A small slide hangs under an air cylinder and travels 10 mm at about 0.3 m/s. We need the bearing that keeps it from tilting and turning. The cylinder is anodised aluminium with a flat underside and a lengthwise switch groove: 4.2 mm round, centre 1.6 mm inside the face, open through a 2.8 mm mouth. Nothing else on the cylinder can be used.

The bearing sits in a pocket in the slide, 16 × 20 mm with 3 mm corners, its floor 3.01 mm below the cylinder's face. An M3 thread lies on the centreline, 2 mm inward of the pocket's centre. A grease slot in the slide, 3 mm wide and as deep as the pocket, opens into the middle of the pocket's outer end. The cylinder's open end is 13.5 mm outward of the pocket's centre with the slide in, and 3.5 mm with it out; inward there are 18 mm free. In normal work the tilting moment reaches 0.97 N m, lifting the outer end. Total play should be about 0.05 mm. It runs greased in carbon dust; 400 a year.

The moment lifts one end and drops the other, so the bearing must both push on the cylinder and hang from it. A flat face does the pushing, and two keys in the groove do the hanging. Brass C360 runs well on anodised aluminium with grease and mills cleanly.

The keys have round flanks of 4.14 mm to suit the 4.2 mm groove, which with the face's 0.01 mm gives the 0.05 mm of play. The inner key overhangs the pad by 4.1 mm to lengthen the couple: about 20 mm with the slide in, 13.5 mm with it out. If the slide stalls when out, the key carries 970 / 13.5 = 72 N. The keys' tapered inner ends centre the slide as it is pushed on.

The body is 15.94 mm wide, held by the pocket's sides to keep the keys in line, and 19.8 mm long, placed endwise by one countersunk M3 screw. A 3 mm notch at the outer end lets grease in. Face and flanks are cut in one setting, since their distance is the play.

CAD program (FreeCAD, mm):

```python
"""Wear pad."""

import FreeCAD as App
import Part
from FreeCAD import Vector

EDGE = 0.3  # broken edges and lead-ins
M3_CLEAR = 3.4
CYL_SIDE = 25
GROOVE_D = 4.2
GROOVE_AT = 10.9
PAD_W = 16
PAD_R = 3
PAD_LENGTH, PAD_T, PAD_PLAY = 20, 3, 0.01  # the face's share of the play
PAD_ROOM, PAD_END_ROOM = 0.03, 0.1  # in the pocket: its sides keep the keys in line with the slide, and the screw places the pad lengthwise
PAD_FLOOR = -CYL_SIDE / 2 - PAD_PLAY - PAD_T
PAD_SCREW_X, PAD_SCREW_SUNK = -2, 0.3  # from the pad's middle and its top
GREASE_W = 3
GREASE_NOTCH = 3
KEY_D, KEY_W, KEY_H = GROOVE_D - 0.06, 3.8, 2.45  # the flanks are round with the slot, and cut to suit each batch of cylinders
KEY_AT = -GROOVE_AT - PAD_FLOOR  # their centre over the pad's underside
KEYS = [(-14, -6), (2, 6.5)]  # from the pad's middle; the inner key overhangs it
KEY_NOSE_W, KEY_NOSE = 2.2, 0.8  # tapered ends centre the slide before the pad's face meets the cylinder
SUNK_HEAD_D = 6.72  # ISO 10642, M3


def key_outline(start, end):
    """Corners (x, y) of a key of the wear pad seen from above, anticlockwise."""
    front = [(start, -KEY_NOSE_W / 2), (start + KEY_NOSE, -KEY_W / 2), (end, -KEY_W / 2)]
    return front + [(x, -y) for x, y in reversed(front)]


length, width = PAD_LENGTH - 2 * PAD_END_ROOM, PAD_W - 2 * PAD_ROOM
pad = Part.makeBox(length, width, PAD_T, Vector(-length / 2, -width / 2, 0))
pad = pad.makeFillet(PAD_R, [e for e in pad.Edges if e.BoundBox.ZLength > PAD_T / 2])
pad = pad.makeChamfer(EDGE, [e for e in pad.Edges if e.CenterOfMass.z > PAD_T - 0.001])

# grease notch
notch_x = PAD_LENGTH / 2 - GREASE_NOTCH + GREASE_W / 2
notch = Part.makeCylinder(GREASE_W / 2, PAD_T, Vector(notch_x, 0, 0))
notch = notch.fuse(Part.makeBox(GREASE_NOTCH, GREASE_W, PAD_T, Vector(notch_x, -GREASE_W / 2, 0)))
pad = pad.cut(notch.removeSplitter())

# keys
flanks = Part.makeCylinder(KEY_D / 2, 2 * PAD_LENGTH, Vector(-PAD_LENGTH, 0, KEY_AT), Vector(1, 0, 0))
keys = []
for start, end in KEYS:
    points = [Vector(x, y, PAD_T) for x, y in key_outline(start, end)]
    outline = Part.makePolygon(points + points[:1])
    keys.append(Part.Face(outline).extrude(Vector(0, 0, KEY_H)).common(flanks))
pad = pad.multiFuse(keys).removeSplitter()

# countersunk screw hole
sunk_r = SUNK_HEAD_D / 2 + PAD_SCREW_SUNK
sunk_depth = sunk_r - M3_CLEAR / 2  # 90 degrees
pad = pad.cut(Part.makeCylinder(M3_CLEAR / 2, PAD_T, Vector(PAD_SCREW_X, 0, 0)))
pad = pad.cut(Part.makeCone(M3_CLEAR / 2, sunk_r, sunk_depth, Vector(PAD_SCREW_X, 0, PAD_T - sunk_depth)))

result = pad.removeSplitter()
Part.show(result)
```
